A strip that shields the painted ridge of a steel beam from knocks and marks it for people who pass at head height.

- The ridge joins two flat slopes, 55° and 40° from level, with an outside radius of 18 mm. Distances below run down the 55° slope from the point where the flats would meet.
- Threads: five M5 in that slope, 45 mm down, at 290, 705, 1,120, 1,535 and 1,950 mm from the column's front.
- A switch box begins 84 mm down the same slope.
- The beam's sloped sheet ends at 1,995 mm, where a flush end plate, 20 mm thick, is welded on.
- Load: light knocks from hands, tools and sheet edges.
- It must come off for repainting.
- 15 pieces a year.

Knocks are light and the beam backs the strip, so 1.5 mm mild steel is enough, laser-cut, folded once and painted yellow.

The ridge's curve ends about 20 mm from its theoretical corner. The leg on the flatter slope is 30 mm, which leaves 10 mm lying on the flat. The screwed leg is 68 mm: it runs 23 mm past the screw line and stays 16 mm short of the switch box. The fold itself is tight, 1.5 mm inside, and stands clear of the round ridge.

Length is 1,740 mm, from 250 to 1,990, with the end screws 40 mm from the ends. Over that row, small pitch errors in strip and beam add up, so the holes are 6 mm for M5. All edges are ground, and the four square corners are blunted, because people brush against them; at the ends the fold stands about 8 mm off the round ridge, where a sharp edge would catch skin or a sleeve.

The model, in CadQuery:

```python
"""Long ridge guard.

x runs from the column's front. The flats would meet at y = 252, z = 170, and the 55° slope falls toward +y.
"""

import math
import cadquery as cq


def sin(a):
    return math.sin(math.radians(a))


def cos(a):
    return math.cos(math.radians(a))


RIDGE = (252, 170)
OUTER_SLOPE = 55
INNER_SLOPE = 40
GUARD_T, GUARD_LEGS, GUARD_SCREW_D, GUARD_END = 1.5, (68, 30), 45, 40
GUARD_HOLE = 6  # wide, for the length of the row


def down_roof(outer, d, lift=0):
    """(v, z) at d down the outer or inner slope from the ridge, lifted off the roof."""
    way, slope = (1, OUTER_SLOPE) if outer else (-1, INNER_SLOPE)
    return RIDGE[0] + way * (d * cos(slope) + lift * sin(slope)), RIDGE[1] - d * sin(slope) + lift * cos(slope)


x0, x1, count = 250, 1990, 5
outer_leg, inner_leg = GUARD_LEGS

# The sheet's upper faces meet this far up the slope from the ridge
peak = GUARD_T * math.tan(math.radians((OUTER_SLOPE + INNER_SLOPE) / 2))

guard = (
    cq.Workplane("YZ", origin=(x0, 0, 0))
    .polyline([
        down_roof(False, inner_leg),
        RIDGE,
        down_roof(True, outer_leg),
        down_roof(True, outer_leg, GUARD_T),
        down_roof(True, -peak, GUARD_T),
        down_roof(False, inner_leg, GUARD_T),
    ])
    .close()
    .extrude(x1 - x0)
)

# The bend, inside and outside
guard = guard.edges(cq.selectors.NearestToPointSelector(((x0 + x1) / 2, *RIDGE))).fillet(GUARD_T)
guard = guard.edges("|X").edges(">Z").fillet(2 * GUARD_T)

# Screw holes, square to the outer slope
pitch = (x1 - x0 - 2 * GUARD_END) / (count - 1)
slope_plane = cq.Plane(
    origin=(x0, *down_roof(True, GUARD_SCREW_D)),
    xDir=(1, 0, 0),
    normal=(0, sin(OUTER_SLOPE), cos(OUTER_SLOPE)),
)
holes = (
    cq.Workplane(slope_plane)
    .pushPoints([(GUARD_END + pitch * k, 0) for k in range(count)])
    .circle(GUARD_HOLE / 2)
    .extrude(2 * GUARD_T, both=True)
)

result = guard.cut(holes)
```
